In a motor-driven rehabilitation glove, this piece rests on the back of a finger between knuckle and middle joint, and a strap holds the finger to it.

Datum: the middle joint; x along the bone, negative toward the knuckle; y up from the bone's axis.

- The finger is 17 to 20 mm thick.
- It hangs between two metal plates with 6.4 mm between them, whose lower edges are at y = 12.4. Two 2.5 mm dowels cross them at x = -11.5 and -5.5, y = 15.2.
- A strap 10 mm wide and 1 mm thick crosses at x = -14. It must stay in place when opened, yet pull out for replacement.
- The strap pulls with up to 8 N.
- The next finger segment bends 66° at the joint, so stay clear of x = 0.
- That segment's link and rollers swing round the joint between the plates, over this piece. With the finger straight, the rear rollers come down to y = 14.6 at x = -18.5; as it bends, link and rollers pass over the lug 22.1 mm from the joint.
- It touches skin and is wiped with disinfectant. 960 are needed a year.

A curved shell, a strap tunnel and a hanging lug in one small piece suit sintered PA12: the tunnel needs no core, and 960 a year don't pay for a mould. It is smoothed and painted for cleaning.

The shell is 1.5 mm thick with an inside radius of 8.5 mm, and wraps about 110° of the finger. It runs from x = -22 to -3. Its crown reaches y = 11.5, which clears the plates by 0.9 mm.

A ridge 6 mm wide rises between the plates, with 0.2 mm of play a side for printed faces. Its dowel holes are 2.8 mm, since printed holes vary. The ridge stops at y = 14 and the lug 21.6 mm from the joint, which clears the moving link and rollers by half a millimetre or more while the part sits square. But the finger pushes up behind the dowels, and 0.3 mm of play in the holes lets the ridge tip: under the rear rollers it rises 0.15 + 7 x 0.3 / 6 = 0.5 mm, which leaves 0.1 mm, less than a print varies. So the holes must change: printed small and reamed to 2.6 mm, they let it rise under 0.2 mm and leave 0.4 mm.

The tunnel is 1.3 mm high and 10.8 mm wide. A pip 0.7 mm high drops into a hole in the strap and keeps it there. Behind the tunnel, 2.6 mm of ridge still joins the shell, but it hangs on a roof 1.2 mm thick and isn't counted. The 5.6 x 6 mm in front takes the 8 N at a lever of 8.2 mm: 8 x 8.2 / (6 x 5.6² / 6) + 8 / 34 is 2.3 MPa, and sintered PA12 bears some 45 MPa.

The part in CadQuery (millimetres):

```python
"""Near saddle."""

import math
import cadquery as cq

PRINT_PLAY = 0.2  # between a printed face and metal
DOWEL_D = 2.5
CHEEK_Z = 3.2
# the near cuff, from the middle joint
CUFF_R, CUFF_WALL, CUFF_RIDGE = 10, 1.5, 14
CUFF_MIDDLE, CUFF_WIDTH = -14, 10
CUFF_PINS, CUFF_HEIGHT = (-11.5, -5.5), 15.2
SADDLE_T, SADDLE_WRAP, SADDLE_EYE, SADDLE_PLAY, RIDGE_HALF = 1.5, 55, 2.5, 0.3, CHEEK_Z - PRINT_PLAY
TUNNEL_H = 1.3
PIP_D = 2.2
PIP_H = 0.7

start, end = -22, -3
eye = SADDLE_EYE
hole = DOWEL_D + SADDLE_PLAY
pins = [(x, CUFF_HEIGHT) for x in CUFF_PINS]

inner = CUFF_R - SADDLE_T
outer = inner + CUFF_WALL
middle = inner + CUFF_WALL / 2


def polar(radius, angle):
    """A point of the saddle's section, about the saddle's centre."""
    a = math.radians(angle)
    return (SADDLE_T + radius * math.cos(a), radius * math.sin(a))


def tip(side):
    """The far point of a rounded end of the saddle's section."""
    y, z = polar(middle, side * SADDLE_WRAP)
    a = math.radians(SADDLE_WRAP)
    return (y - CUFF_WALL / 2 * math.sin(a), z + side * CUFF_WALL / 2 * math.cos(a))


shell = (
    cq.Workplane("YZ", origin=(start, 0, 0))
    .moveTo(*polar(outer, -SADDLE_WRAP))
    .threePointArc(polar(outer, 0), polar(outer, SADDLE_WRAP))
    .threePointArc(tip(1), polar(inner, SADDLE_WRAP))
    .threePointArc(polar(inner, 0), polar(inner, -SADDLE_WRAP))
    .threePointArc(tip(-1), polar(outer, -SADDLE_WRAP))
    .close()
    .extrude(end - start)
)

ridge = (
    cq.Workplane("YZ", origin=(start, 0, 0))
    .center((CUFF_R + 0.5 + CUFF_RIDGE) / 2, 0)
    .rect(CUFF_RIDGE - CUFF_R - 0.5, 2 * RIDGE_HALF)
    .extrude(end - start)
)

lug = (
    cq.Workplane("XY")
    .moveTo(pins[0][0] - eye, CUFF_RIDGE - 0.5)
    .lineTo(pins[1][0] + eye, CUFF_RIDGE - 0.5)
    .lineTo(pins[1][0] + eye, CUFF_HEIGHT)
    .tangentArcPoint((pins[1][0], CUFF_HEIGHT + eye), relative=False)
    .lineTo(pins[0][0], CUFF_HEIGHT + eye)
    .tangentArcPoint((pins[0][0] - eye, CUFF_HEIGHT), relative=False)
    .close()
    .extrude(RIDGE_HALF, both=True)
)

pin_holes = cq.Workplane("XY").pushPoints(pins).circle(hole / 2).extrude(RIDGE_HALF, both=True)

# The strap's tunnel through the ridge, over the saddle.
tunnel = (
    cq.Workplane("ZY", origin=(CUFF_MIDDLE, SADDLE_T, 0))
    .circle(CUFF_R + TUNNEL_H)
    .extrude(CUFF_WIDTH / 2 + 2 * PRINT_PLAY, both=True)
)
ridge = ridge.union(lug).cut(pin_holes).cut(tunnel)

# On top of the saddle, under the middle of its strap.
pip = (
    cq.Workplane("XZ", origin=(CUFF_MIDDLE, SADDLE_T + CUFF_R, 0))
    .circle(PIP_D / 2)
    .extrude(PIP_H, both=True)
)

result = shell.union(ridge).union(pip)
```
